A servo motor's rear cover has an access hole through which a fitter turns the shaft by hand. This part closes it.

- Hole: thread M32 x 1.5, 7.7 mm deep, in a flat seat of diameter 49. The seat is the datum.
- The shaft's end turns inside the hole at up to 3,300 rpm. It fills diameter 25 up to 6.2 mm inside the seat, and diameter 14 up to 0.8 mm outside it. It may not be touched.
- IP65, with an O-ring of 32 x 1.5.
- It must open with a coin or a broad screwdriver, and survive repeated use.
- Motor warm, oil mist outside.
- 5,000 a year, at low cost.

The plug bears no load but its own seal, so it is moulded in PA6-GF30, which needs no paint and stands oil.

The shaft reaches through the seat, so the plug is a hollow cap: its bore is about 27 mm wide and runs 3 mm past the seat, leaving 2.2 mm in front of the shaft's end. The head is 39 mm across with a low crown, and a slot 16 mm long, 1.8 mm wide and 2 mm deep takes a thin coin or a blade. Under the slot, 1.5 mm of plastic remains.

The O-ring lies in a groove 1.15 mm deep under the head. A rim outside it meets the metal seat and so limits the squeeze.

The mould parts at the sealing face and opens straight. The thread is chased on a lathe afterwards, which saves an unscrewing mould. For that, a relief of 30 mm diameter and about 2 mm width lies next to the head.

The model, in FreeCAD:

```python
"""Plug."""

import math

import FreeCAD as App
import Part
from FreeCAD import Vector

CORD_GROOVE_W = 2
PLUG_D = 32
PLUG_L = 8
PLUG_HEAD_D, PLUG_HEAD_H, PLUG_CROWN = 39, 5, 1.5
PLUG_SLOT = (16, 1.8, 2)
PLUG_RELIEF_D, PLUG_RELIEF_W = 30, 2  # the thread is chased after moulding


def rectangle(length, width, z):
    x, y = length / 2, width / 2
    return Part.makePolygon([Vector(-x, -y, z), Vector(x, -y, z), Vector(x, y, z), Vector(-x, y, z), Vector(-x, -y, z)])


def plug_moulding():
    """Its sealing face lies on z = 0, and its thread points up."""
    thread, head, (slot_l, slot_w, slot_depth) = PLUG_D / 2, PLUG_HEAD_D / 2, PLUG_SLOT
    crown = -PLUG_HEAD_H - PLUG_CROWN
    points = [Vector(r, 0, z) for r, z in [
        (0, crown), (0, crown + 3.5), (thread - 2.7, crown + 3.5), (thread - 2.4, PLUG_L), (thread - 1, PLUG_L), (thread, PLUG_L - 1), (thread, -1.15),
        (thread + CORD_GROOVE_W, -1.15), (thread + CORD_GROOVE_W + 0.1, 0), (head, 0), (head - 0.2, -PLUG_HEAD_H)]]

    # the crown is a shallow dome, centred on the axis
    rim = head - 0.2
    radius = (rim**2 + PLUG_CROWN**2) / (2 * PLUG_CROWN)
    angle = math.asin(rim / radius) / 2
    middle = Vector(radius * math.sin(angle), 0, crown + radius * (1 - math.cos(angle)))
    edges = [Part.LineSegment(a, b).toShape() for a, b in zip(points, points[1:])]
    edges.append(Part.Arc(points[-1], middle, points[0]).toShape())
    plug = Part.Face(Part.Wire(edges)).revolve(Vector(0, 0, 0), Vector(0, 0, 1), 360)

    # the slot has its nominal size at the crown, and its cutter starts 1 mm below
    draft = 2 * math.tan(math.radians(3))
    slot = Part.makeLoft([
        rectangle(slot_l + draft, slot_w + draft, crown - 1),
        rectangle(slot_l - draft * slot_depth, slot_w - draft * slot_depth, crown + slot_depth),
    ], True, True)
    return plug.cut(slot)


relief_h = PLUG_RELIEF_W - 0.1
relief = Part.makeCylinder(PLUG_D, relief_h, Vector(0, 0, 0.1)).cut(
    Part.makeCylinder(PLUG_RELIEF_D / 2, relief_h, Vector(0, 0, 0.1)))

result = plug_moulding().cut(relief)
Part.show(result)
```
